An omni wheel rolls forward like any wheel and slides sideways on small rollers. This part closes one row of seven rollers onto the wheel's ABS frame and keeps their axles in. It is never opened again.

Datum: the wheel's axis, and the plane through the row's axles, where the frame ends.
- Axles: 2 mm across, 22 long, tangential, evenly spaced at radius 26. They turn with their rollers.
- Rollers: barrels 17 long, whose outside follows the wheel's 63.5 mm circle.
- Frame holes: at radius 19.6, midway between rollers, 3.3 deep. One is 2.05 round, one is a 2.05 × 2.45 slot, five are 2.4.
- A neighbouring gear leaves 6.5 mm beyond the axle plane.
- Only the rollers may touch the floor.
- Load: up to 7.5 N on one roller.

200,000 a year.

Splitting the wheel at the axles' plane lets the rollers drop in from the side, so this part is simply the outer half of their cage. The frame is ABS, and ABS bonds to itself with solvent. I mould the cover in ABS and need no screws.

Seven cradles form a ring. Their walls are 1.7 thick and leave 0.4 round each roller. Half-round seats, 2.2 across, let the 2 mm axles turn. Bosses midway between the rollers join the cradles. The ring ends at radius 29.6, about 2 mm off the floor, and stands 5.75 high, inside the room beside the gear.

Each boss carries a peg 2 mm across and 2.6 long, chamfered at its tip. With seven alike the cover fits in any of seven turns, and the frame's round hole and slot do the locating. The pegs end 0.7 short of the holes' floors, so the bond closes on the cradles' faces. Walls and bosses taper 1 degree for the mould.

The part in CadQuery (millimetres):

```python
"""Omni cover. The outer half of a row of cradles; pegged and solvent-bonded to the frame, it traps the axles."""

import math
import cadquery as cq

DRAFT = 1.0
LEAD_IN = 0.3
WHEEL = 63.5
ROLLERS, ROLLER_CIRCLE, ROLLER_LENGTH, ROLLER_PLAY = 7, 26.0, 17.0, 0.4
AXLE_LENGTH = 22.0
AXLE_SEAT = 2.2
OMNI_WIDTH = 25.4
OMNI_FRAME = 29.6
CRADLE_WALL = 1.7
ROLLER_ROW = OMNI_WIDTH / 2 - (WHEEL / 2 - ROLLER_CIRCLE)
NODE_CIRCLE, NODE, PEG, PEG_LENGTH = 19.6, 4.4, 2.0, 2.6


def lean(depth, draft=DRAFT):
    return abs(depth) * math.tan(math.radians(draft))


def roller_room(plane, gap):
    """A roller's outline on +x, gap larger all round and open toward the outside."""
    half, waist = ROLLER_LENGTH / 2 + gap, 2 * ROLLER_CIRCLE - WHEEL / 2 - gap
    end = waist + WHEEL / 2 + gap - math.sqrt((WHEEL / 2 + gap) ** 2 - half**2)
    return (
        plane.moveTo(end, -half)
        .threePointArc((waist, 0), (end, half))
        .lineTo(WHEEL, half)
        .lineTo(WHEEL, -half)
        .close()
    )


def roller_block(height, gap, top_gap):
    """The roller's outline as a solid, from gap at z = 0 to top_gap at the top."""
    bottom = roller_room(cq.Workplane("XY"), gap)
    return roller_room(bottom.workplane(offset=height), top_gap).loft(ruled=True)


def around(shape):
    """The shape once for each roller."""
    return [shape.rotate((0, 0, 0), (0, 0, 1), i * 360 / ROLLERS) for i in range(ROLLERS)]


def nodes():
    return cq.Workplane("XY").polarArray(NODE_CIRCLE, 180 / ROLLERS, 360, ROLLERS)


def cradles(height, reach=OMNI_FRAME):
    """Seven thin cradles in a ring, from z = 0 up, joined by a boss at each node."""
    draft = lean(height)
    outside = ROLLER_PLAY + CRADLE_WALL
    cradle = (
        cq.Workplane("XY")
        .circle(reach)
        .extrude(height, taper=DRAFT)
        .intersect(roller_block(height, outside, outside - draft))
        .cut(roller_block(height, ROLLER_PLAY, ROLLER_PLAY + draft))
    )
    first, *others = around(cradle)
    row = first
    for other in others:
        row = row.union(other)
    return row.union(nodes().circle(NODE / 2).extrude(height, taper=DRAFT))


axle_seat = (
    cq.Workplane("XZ", origin=(ROLLER_CIRCLE, 0, 0))
    .circle(AXLE_SEAT / 2)
    .extrude(AXLE_LENGTH / 2 + ROLLER_PLAY, both=True)
)

cover = cradles(OMNI_WIDTH / 2 - ROLLER_ROW)
for seat in around(axle_seat):
    cover = cover.cut(seat)

pegs = nodes().circle(PEG / 2).extrude(-PEG_LENGTH)
cover = cover.union(pegs).edges("<Z").chamfer(LEAD_IN)

result = cover
```
